On top of a mixer's motor sits the part that turns rotation into a 6 mm circle, at up to 3000 rpm. The end of the motor's shaft is the datum. The shaft is 8 mm, with a flat 3.5 mm from its axis along the top 13 mm, and screw heads lie 14.5 mm below its end. The driven head turns on an axis 3 mm away, on the side opposite the flat, in two bearings 19 mm across and 6 wide, 4 mm apart. Their lowest face is 5.2 mm above the datum, and the head's tail, which carries a clip 12 mm across, reaches 2.5 mm below that face. A counterweight covers the top at 21.5 mm, held by two M3 screws 12.5 mm from the head's axis, square to the offset. It carries 50 N down at up to 15 degrees, 50 N up and 48 N mm of torque. Drips are possible. The yearly need is 10,000.

Accuracy lies in two parallel bores 3 mm apart, so the part is turned from free-cutting steel. The bearing seat and outside are cut in one chucking, the motor's bore in a second, in offset jaws. It is then tapped and zinc plated.

The bearing seat is 19.02 mm, so the rings slide in and are bonded without force through the balls. It is 16.3 mm deep for a 16 mm stack, so the counterweight can't clamp the bearings. Below it a 16 mm relief, 3.2 deep, leaves a 1.5 mm shoulder under the outer ring and room for the head's tail.

The outside is 31 mm. That puts 1.5 mm of metal on both sides of each M3 thread. The motor's bore is blind and 13 mm deep, so its floor stands on the shaft's end and takes the thrust there, and an M4 set screw on the flat takes the torque and the upward pull. The bottom clears the screw heads by 1.5 mm.

CAD program (CadQuery, mm):

```python
"""Eccentric. Drawn about the bearing bore; the motor's axis lies at -THROW. The floor of the motor's bore stands on the end of the shaft, 21.5 mm below the top face, which is z = 0."""

import math
import cadquery as cq

THROW = 3
SHAFT_D = 8
ECCENTRIC_D, ECCENTRIC_H, SHAFT_BORE_L, SET_SCREW_Z = 31, 34.5, 13, 6.5
BEARING_OD = 19
BEARING_W = 6
SPACER_L = 4
STACK, END_PLAY = 2 * BEARING_W + SPACER_L, 0.3  # the counterweight can't clamp the bearings
SEAT_L = STACK + END_PLAY
SEAT_D = BEARING_OD + 0.02
RELIEF_D = 16
RELIEF_L = 3.2
EDGE_BREAK = 0.4
WEIGHT_SCREWS = [(0, 12.5), (0, -12.5)]
WEIGHT_THREAD = 7
PITCH, RUN_OUT = {2: 0.4, 3: 0.5, 4: 0.7, 5: 0.8}, 3


def tan(degrees):
    return math.tan(math.radians(degrees))


def revolved(*points):
    return cq.Workplane("XZ").polyline(points).close().revolve(360, (0, 0, 0), (0, 1, 0))


def tapped(d, depth):
    """A blind coarse thread, down from z = 0, and the drilled hole beyond it."""
    core, end = (d - PITCH[d]) / 2, -depth - RUN_OUT * PITCH[d]
    return revolved((0, 0), (d / 2, 0), (d / 2, -depth), (core, -depth), (core, end), (0, end - core * tan(31)))


eccentric = (
    cq.Workplane("XY")
    .circle(ECCENTRIC_D / 2)
    .extrude(-ECCENTRIC_H)
    .faces(">Z")
    .workplane(origin=(0, 0, 0))
    .cboreHole(RELIEF_D, SEAT_D, SEAT_L, SEAT_L + RELIEF_L)
    .faces(">Z")
    .edges()
    .chamfer(EDGE_BREAK)
    .faces("<Z")
    .workplane(origin=(-THROW, 0, 0))
    .cskHole(SHAFT_D, SHAFT_D + 2 * EDGE_BREAK, 90, SHAFT_BORE_L)
)

for x, y in WEIGHT_SCREWS:
    eccentric = eccentric.cut(tapped(3, WEIGHT_THREAD).translate((x, y, 0)))

set_screw = (
    cq.Workplane("YZ", origin=(-THROW, 0, SET_SCREW_Z - ECCENTRIC_H))
    .circle(2)  # M4
    .extrude(-ECCENTRIC_D / 2)
)

result = eccentric.cut(set_screw)
```
